Growers change tray widths, so a conveyor's side guide must be set in or out by hand, and rods like this one carry it. Measured outward from the lane rail's face, the guide's back is at -7 mm in its normal place; it is a 20 mm square steel bar, tapped M6 right through, and each rod slides in a 20 mm thick post that begins at 0, 3 or 8 mm, is bored to suit and clamps the rod with an M6 hand lever from above. The guide should move at least 10 mm inward, a tray leans on it with about 40 N along the rod, and wet soil falls on it; 96 rods are needed a year.

The rod is turned from 10 mm bright 303 bar, whose drawn surface slides in the post as it comes and doesn't rust fast in wet soil. In a 20 mm post, 10 mm leaves 5 mm of wall on each side.

It is 50 mm long from the guide's back, so its end stands at 43 mm. The post that lies farthest out ends at 28 mm. The guide can thus move 15 mm inward before the rod's end leaves the post's outer face, and a 1 mm chamfer helps the rod back in.

The other end is an 11 mm long M6 stud, which stays inside the 20 mm guide and can't catch a tray. A 2 mm relief, 4.6 mm in diameter, lets the 10 mm shoulder pull up flat against the guide. That shoulder takes the tray's 40 N, and the lever's grip holds it.

The model, in CadQuery:

```python
"""Guide rod. z points outward from its shoulder, which lies on the guide's back, at -7 mm from the rail's face."""

import cadquery as cq

GUIDE_ROD_D = 10
GUIDE_ROD_L = 50
GUIDE_THREAD = 11

# half outline of (radius, z), revolved about z
result = (
    cq.Workplane("XZ")
    .polyline([
        (0, -GUIDE_THREAD),
        (2.4, -GUIDE_THREAD),
        (3, 0.6 - GUIDE_THREAD),
        (3, -2),
        (2.3, -2),
        (2.3, 0),
        (GUIDE_ROD_D / 2, 0),
        (GUIDE_ROD_D / 2, GUIDE_ROD_L - 1),
        (GUIDE_ROD_D / 2 - 1, GUIDE_ROD_L),
        (0, GUIDE_ROD_L),
    ])
    .close()
    .revolve(360, (0, 0, 0), (0, 1, 0))
)
```
